Please design the plate that closes the top of a round furnace and carries its two lifting handles. Take the centre as datum.

Its rim is welded inside a band of 350.6 mm inside diameter. A ceramic tube, 110 mm across, comes up through the middle with a 112 mm felt ring on its end; both must stay free of the plate, because the tube moves as it heats. Above the plate sits a collar 200 mm across. The handles are bows 20 mm wide with M6 bushes 128 mm apart, and each may be pulled up with 200 N. Under the plate lies a soft refractory board that can be recessed for screw heads.

The outside is on show and gets hot. One per furnace, 180 a year.

The handles decide this part. I put their screws 129 mm either side of the centre line and 64 mm along it. The bows then clear the collar by 19 mm, and the screws sit 144 mm from the centre, only 31 mm from the welded rim.

Each screw pulls with 100 N. Spread over a strip twice as wide as that 31 mm lever, the stress in 1.5 mm sheet is 6 × 100 × 31/(62 × 1.5²) = 133 MPa, under the 205 MPa or so at which 304 stainless steel yields. Thicker plate isn't needed.

The middle hole is 114 mm, which leaves 1 mm round the felt and 2 mm round the tube. The four handle holes are 6.6 mm, for M6 screws from below. Everything is flat and laser-cut in one go; the plate is polished after it is welded to its band.

CAD program (CadQuery, mm):

```python
"""Top plate."""

import cadquery as cq

SHEET = 1.5
CLEAR = {3: 3.4, 4: 4.5, 6: 6.6}  # clearance holes by thread
JACKET_D = 350
CAP_D = JACKET_D + 0.6
HANDLE_X = 129
HANDLE_PITCH = 128
HANDLE_HOLES = [(i * HANDLE_X, j * HANDLE_PITCH / 2) for i in (-1, 1) for j in (-1, 1)]
TUBE_D = 110
bore = TUBE_D + 4

result = (
    cq.Workplane("XY")
    .circle(CAP_D / 2)
    .circle(bore / 2)
    .pushPoints(HANDLE_HOLES)
    .circle(CLEAR[6] / 2)
    .extrude(SHEET)
)
```
